Door mirrors make a hospital cart's body read as a small roadster. This is the right-hand one, and 20 are needed a year.

Positions are from the cart's centre plane (x), the rear axle (y, forward) and the floor (z).

- It stands on the curved top of the body, over a 6 mm hole at x 230, y 506, square to the surface.
- It holds a mirror glass, 60 wide, 22 high and 1 thick, that looks straight back. The glass's top and bottom edges are arcs, which leave its ends 10 high, and its corners have a radius of 4. The glass's centre is at x 277, y 500, z 351.
- The cart may be 700 wide in all, so nothing may pass x 350.
- It is the cart's widest point and will brush door frames and sleeves. It needs round edges and a sturdy foot.
- No gaps that hold dirt.

Because this is what touches a door frame first, I make head and stalk one solid piece of PA12, which is tough. Sintering suits its free shape and 20 pieces a year.

The head is an egg with small flat ends, from x 241 to 311, at most 30 high, so it stays well inside the limit. It is cut flat at y 500. Within its rounded rim that face is about 66 wide at its middle, so the 60 by 22 glass keeps a flat border round it and is simply glued on.

A plain cut misses the need for round edges: it leaves the rim of the mirror face sharp, and at x 311, where sleeves and door frames brush it, a flat end that reaches that face meets it in a right angle. So the flat ends are only 8 deep and 6 high, and the cut, 6 behind their middle, passes them by. The rim is then one smooth curve. It has a radius of 1.5 mm, and so have the edges of both ends. The glass leaves room for this.

The stalk leans outward from the body to the head. It is thickest at its foot, where a knock bends it most, and tapers to 16 by 12 mm inside the head. Its underside is cut to the body's own surface, less 0.2 for glue. A peg of 5.8 mm enters the hole and keeps the mirror from sliding while the glue sets. Being round, it doesn't keep it from turning, so the mirror is set to look straight back and held with tape until then.

The part in CadQuery (millimetres):

```python
"""Right mirror."""

import math
from functools import cache

import cadquery as cq

GLUE = 0.2  # bond line under trim
CROWN_Z = 350
TAIL = [(42, 70), (15, 120), (-2, 160), (0, 187), (23, 196), (28, 240), (34, 286), (44, 297), (45, 321), (60, 318)]  # the boot lip has no overhang
LAMP = [(22, 70), (6, 120), (-1, 160), (1, 184), (20, 195), (27, 240), (37, 286), (45, 297), (47, 319), (63, 317)]
CHEEK = [(26, 70), (-4, 118), (-4, 157), (9, 172), (11, 207), (24, 238), (41, 278), (48, 296), (58, 308), (74, 312)]
CORNER = [(26, 70), (0, 115), (-2, 155), (3, 176), (4, 208), (19, 236), (33, 274), (44, 294), (59, 309), (75, 316)]
HAUNCH = [(2, 70), (3, 115), (5, 155), (6, 180), (7, 208), (10, 240), (14, 276), (21, 298), (35, 316), (54, 324)]
FLANK = [(2, 70), (3, 110), (5, 150), (6, 180), (7, 208), (8, 245), (10, 282), (14, 306), (25, 326), (46, 333)]
DOOR = [(0, 70), (1, 104), (6, 114), (8, 170), (9, 215), (10, 258), (11, 292), (15, 310), (19, 334), (40, 336)]
SCOOP = [(0, 70), (1, 106), (9, 114), (11, 170), (12, 215), (13, 255), (14, 288), (16, 308), (19, 334), (40, 336)]
SCUTTLE = [(0, 70), (1, 104), (3, 120), (5, 170), (6, 215), (8, 255), (10, 280), (15, 300), (25, 322), (48, 328)]
WING = [(2, 70), (3, 110), (4, 150), (5, 180), (6, 210), (7, 245), (11, 272), (19, 288), (34, 301), (60, 307)]
BROW = [(0, 70), (1, 100), (6, 112), (8, 160), (9, 195), (12, 222), (20, 246), (32, 264), (50, 278), (76, 288)]
NOSE = [(0, 70), (1, 98), (10, 106), (12, 150), (13, 185), (17, 212), (26, 238), (42, 258), (66, 274), (96, 286)]
RIBS = [  # from the tail round the right side to the nose: foot, heading of the inset, wall, two deck heights, end on the crown
    ((0, -229), 90, TAIL, (330, 347), (0, -10)),
    ((80, -223), 97, TAIL, (326, 345), (48, -10)),
    ((160, -204), 105, LAMP, (318, 344), (96, -4)),
    ((226, -183), 112, CHEEK, (324, 346), (130, 6)),
    ((268, -152), 125, CORNER, (330, 346), (148, 22)),
    ((273, -75), 158, HAUNCH, (336, 344), (156, 50)),
    ((275, 20), 178, FLANK, (335, 340), (158, 90)),
    ((274, 150), 180, DOOR, (337, 340), (158, 160)),
    ((272, 270), 180, DOOR, (337, 340), (158, 250)),
    ((271, 385), 180, SCOOP, (337, 340), (156, 320)),
    ((270, 485), 182, SCUTTLE, (333, 340), (150, 365)),
    ((269, 610), 190, WING, (321, 336), (138, 390)),
    ((262, 740), 208, BROW, (314, 336), (116, 404)),
    ((214, 801), 240, NOSE, (320, 340), (86, 411)),
    ((112, 826), 260, NOSE, (327, 344), (45, 414)),
    ((0, 834), 270, NOSE, (330, 345), (0, 415)),
]
PEG_D = 6
MIRROR_Y, MIRROR_Z, MIRROR_FOOT_X, MIRROR_FACE = 506, 351, 230, 6
MIRROR_ROWS = [(241, 4, 3), (254, 19, 12), (278, 24, 15), (301, 19, 12), (311, 4, 3)]  # x, half depth, half height; the mirror face misses the flat ends
GLASS_X = 277


def on_spline(points, t):
    """The point at t on the cubic B-spline with these control points, which wrap round."""
    k, f = int(t // 1), t % 1
    weights = ((1 - f) ** 3, 3 * f**3 - 6 * f**2 + 4, -3 * f**3 + 3 * f**2 + 3 * f + 1, f**3)
    return tuple(sum(w * points[(k + i - 1) % len(points)][axis] for i, w in enumerate(weights)) / 6 for axis in range(3))


@cache
def skin_lines():
    """Lines round the car from sill to crown, as points with normals."""
    half = []
    for (x, y), heading, wall, deck, crown in RIBS:
        c, s = math.cos(math.radians(heading)), math.sin(math.radians(heading))
        rib = [cq.Vector(x + inset * c, y + inset * s, z) for inset, z in wall]
        tops = [rib[-1] + (cq.Vector(*crown, 0) - rib[-1]) * (k / 3) for k in (1, 2, 3)]
        rib += [cq.Vector(p.x, p.y, z) for p, z in zip(tops, (*deck, CROWN_Z))]
        half.append([p.toTuple() for p in (*rib, rib[-1] * 2 - rib[-2], rib[0] * 2 - rib[1])])
    ribs = half + [[(-x, y, z) for x, y, z in rib] for rib in half[-2:0:-1]]
    level = cache(lambda v: [on_spline(rib, v) for rib in ribs])

    def point_and_normal(u, v):
        at = lambda du, dv: cq.Vector(*on_spline(level(v + dv), u + du))
        return at(0, 0), (at(0.01, 0) - at(-0.01, 0)).cross(at(0, 0.01) - at(0, -0.01)).normalized()

    return [[point_and_normal(u / 2, v / 3) for u in range(2 * len(ribs))] for v in range(3 * (len(ribs[0]) - 3) + 1)]


def skin(depth):
    """The solid under the car's surface, depth inside it."""
    lines, wires = skin_lines(), []
    for line in lines:
        points = [p - normal * depth for p, normal in line]
        if line is lines[0] or line is lines[-1]:
            height = line[0][0].z - depth * (line is lines[-1])
            points = [cq.Vector(p.x, p.y, height) for p in points]
        at = lambda k: points[k % len(points)]
        way = lambda k: (at(k + 1) - at(k - 1)) * (2 / 3) - (at(k + 2) - at(k - 2)) * (1 / 12)
        stretch = lambda k: cq.Edge.makeSpline(
            [at(k + i) for i in range(11)], tangents=[way(k), way(k + 10)], parameters=list(range(11)), scale=False
        )
        wires.append(cq.Wire.assembleEdges([stretch(k) for k in range(5, len(points), 10)]))
    return cq.Solid.makeLoft(wires)


def mirror_seat():
    """The plane that touches the skin where a line from above meets it."""
    body = skin(0)
    start = cq.Vector(MIRROR_FOOT_X, MIRROR_Y, 400)
    inside = cq.Edge.makeLine(start, cq.Vector(MIRROR_FOOT_X, MIRROR_Y, 200)).intersect(body)
    point = cq.Vector(MIRROR_FOOT_X, MIRROR_Y, max(v.Z for v in inside.Vertices()))
    normal = body.facesIntersectedByLine(start, cq.Vector(0, 0, -1))[0].normalAt(point)
    return cq.Plane(point, cq.Vector(0, 0, 1).cross(normal), normal)


def make_right_mirror():
    stalk_sections = [
        cq.Workplane("XY", origin=(x, MIRROR_Y + 2, z)).ellipse(half + 2, half).val()
        for x, z, half in ((MIRROR_FOOT_X - 14, 304, 15), (MIRROR_FOOT_X + 28, MIRROR_Z - 2, 6))
    ]
    stalk = cq.Workplane(obj=cq.Solid.makeLoft(stalk_sections)).cut(cq.Workplane(obj=skin(-GLUE)))

    shell_sections = [
        cq.Workplane("YZ", origin=(x, MIRROR_Y, MIRROR_Z)).ellipse(depth, height).val()
        for x, depth, height in MIRROR_ROWS
    ]
    shell = cq.Workplane(obj=cq.Solid.makeLoft(shell_sections))
    shell = shell.edges("<X or >X").fillet(1.5)  # the flat ends
    front = cq.Workplane("XZ", origin=(GLASS_X, MIRROR_Y - MIRROR_FACE, MIRROR_Z)).rect(100, 100).extrude(50)
    shell = shell.cut(front)
    shell = shell.faces("<Y").edges().fillet(1.5)  # the rim of the mirror face

    peg = cq.Workplane(mirror_seat()).workplane(offset=-8).circle((PEG_D - GLUE) / 2).extrude(10)
    return shell.union(stalk).union(peg)


result = make_right_mirror()
```
